- Guards the key switch and socket on each side of a robot's hull from mud and knocks. One design for both sides; 600 a year.
- Datum: a point on the hull's side midway between the wheels, 122 above the axles.
- Devices: at 35 to each side of the datum, up to 31 across, keys up to 36 proud. On one hull side there is also a breather, 21 across, 36 above, and two screw heads, 9.5 across, 45 below and 40 to each side.
- Fixing: four 9 mm holes in the hull on 164 x 112 (length x height); M8 screws come from inside the hull.
- A hinged door covers the open front. The user needs room for a hand and a plug.
- Tyres: 380 across, centres 315 fore and aft, outer faces 157 from the hull.
- Bed rail: underside 122 above the datum.

The box is a folded tray, 209 x 156 and 128 deep, in 1.5 mm S235. It is laser-cut and bent from one blank, and its four corners are welded.

Length is limited by the tyres. At the box's lower edge they come within 130 mm of the middle, and the box reaches 104.5, which leaves room for the door's lips. At 128 deep it stays behind the tyres' outer faces, so they meet an obstacle first. In front of the longest key there are still 92 mm for the hand.

The back has a window of 132 x 104. It clears every device on either side of the hull, including the breather and the low screw heads, so one pattern serves both. The devices seal on the hull itself and not on this sheet.

M8 weld nuts sit in the corners outside the window, in 10.5 mm holes that centre their collars. The screws come from inside the hull, so nobody has to hold a nut.

The part in CadQuery (millimetres):

```python
"""Side box. Its back, on z = 0, lies on the hull; the window clears the switch and the socket there."""

import cadquery as cq

WELD_NUTS = {5: (10, 4, 7), 8: (14, 6.5, 10.5)}  # DIN 929: across flats, height, and the hole for the collar
THIN = 1.5
FIT_UP = 0.2  # gap left where pieces are welded
BOX = (209, 156, 128)
BOX_BOLTS = (164, 112)
LOW = (True, True, False)


def bent_wall(reach, span, depth, t):
    """A wall on the +x side, with the bend that joins it to the base."""
    x = reach / 2
    bend = (
        cq.Workplane("XZ")
        .moveTo(x - 3 * t, 0)
        .lineTo(x - 2 * t, 0)
        .tangentArcPoint((x, 2 * t), relative=False)
        .lineTo(x, depth)
        .lineTo(x - t, depth)
        .lineTo(x - t, 2 * t)
        .tangentArcPoint((x - 2 * t, t), relative=False)
        .lineTo(x - 3 * t, t)
        .close()
        .extrude(span / 2 - 2 * t, both=True)
    )
    flat = cq.Workplane("XY", origin=(x - t / 2, 0, 2 * t)).box(
        t, span - 2 * t - 2 * FIT_UP, depth - 2 * t, centered=LOW
    )
    return bend.union(flat)


def folded_tray(length, width, depth, t):
    """A base on z = 0 with four walls that meet corner to corner."""
    tray = cq.Workplane("XY").box(length - 4 * t, width - 4 * t, t, centered=LOW)
    for angle, reach, span in ((0, length, width), (90, width, length), (180, length, width), (270, width, length)):
        tray = tray.union(bent_wall(reach, span, depth, t).rotate((0, 0, 0), (0, 0, 1), angle))
    return tray


window = cq.Workplane("XY").box(132, 104, THIN, centered=LOW).edges("|Z").fillet(10)
bolt_holes = cq.Workplane("XY").rarray(*BOX_BOLTS, 2, 2).circle(WELD_NUTS[8][2] / 2).extrude(THIN)

result = folded_tray(*BOX, THIN).cut(window).cut(bolt_holes)
```
